The lip seal of a robot's wrist joint needs something to run on. The hand turning inside it is soft cast light alloy, which gritty paint would soon let the lip cut into. Distances are from the hand's mounting face.
- The hand has a machined seat, 92.08 mm in diameter, from 1 to 16, ending at a 106 mm shoulder.
- The seal is for a 100 mm shaft. Its lip touches about 7 mm from the face, and the hand enters it from the far side, face first.
- Screw heads on the fixed side reach 4.0 mm past the face, on diameters from 95 to 109.
- The joint turns at up to 415°/s, back and forth.
- Water-borne paint and cleaning water reach it.
- Nothing may leak underneath, and it must not creep round.
- 300 a year.

Grit and water together call for a hard steel that doesn't rust, so I turn the ring from 420 stainless tube, harden it, and plunge-grind the outside to 100 mm for the lip.

The bore is 92 mm, 0.08 less than the seat. Pressed on, it grips without screws and closes the way underneath. If the hand didn't give at all, the hoop stress would be 0.08 / 92 × 200,000 = 174 MPa, which hardened 420 bears easily.

It runs from 4.5 to 16. The front edge stays 0.5 mm clear of the screw heads, and the back rests on the shoulder, which sets its position. Behind a rounded front corner it tapers from 99.3 to 100 mm and opens the lip as the hand goes in. The full diameter starts at 6, so the lip runs on the ground part.

A free lip for a 100 mm shaft is usually 1 to 2 mm smaller than the shaft, so it can meet the front corner before the taper. Left sharp, that corner would stand at 98.8 mm and could nick the lip. I round it to 1 mm, so that the curve starts at 97.4 mm, inside even a 98 mm lip, and polish it.

The part in OpenSCAD (millimetres):

```openscad
// Seal ring.

$fn = 360;

EDGE = 0.5;
J5_SEAL = [100, 120, 7];
HAND_TRACK = 16;
TRACK_BORE = 92;
TRACK_FROM = 4.5;
TRACK_ROUND = 1;  // front corner, polished, as the seal's free lip can meet it before the taper
LEAD_IN = [0.6, 1.5];  // radial, axial

outside = J5_SEAL[0] / 2;
inside = TRACK_BORE / 2;

// Arc from the front face to the lead-in
function front_corner(steps = 16) =
    let (turn = atan2(LEAD_IN[1], LEAD_IN[0]),
         x = outside - LEAD_IN[0] - TRACK_ROUND * tan(turn / 2),
         z = TRACK_FROM + TRACK_ROUND)
    [for (k = [0 : steps])
        let (angle = -90 + turn * k / steps)
        [x + TRACK_ROUND * cos(angle), z + TRACK_ROUND * sin(angle)]];

// the J5 seal's hardened track, with a lead-in for its lip
module seal_ring() {
    rotate_extrude()
        polygon(concat(
            front_corner(),
            [
                [outside, TRACK_FROM + LEAD_IN[1]],
                [outside, HAND_TRACK - EDGE],
                [outside - EDGE, HAND_TRACK],
                [inside + EDGE, HAND_TRACK],
                [inside, HAND_TRACK - EDGE],
                [inside, TRACK_FROM + EDGE],
                [inside + EDGE, TRACK_FROM]
            ]
        ));
}

seal_ring();
```
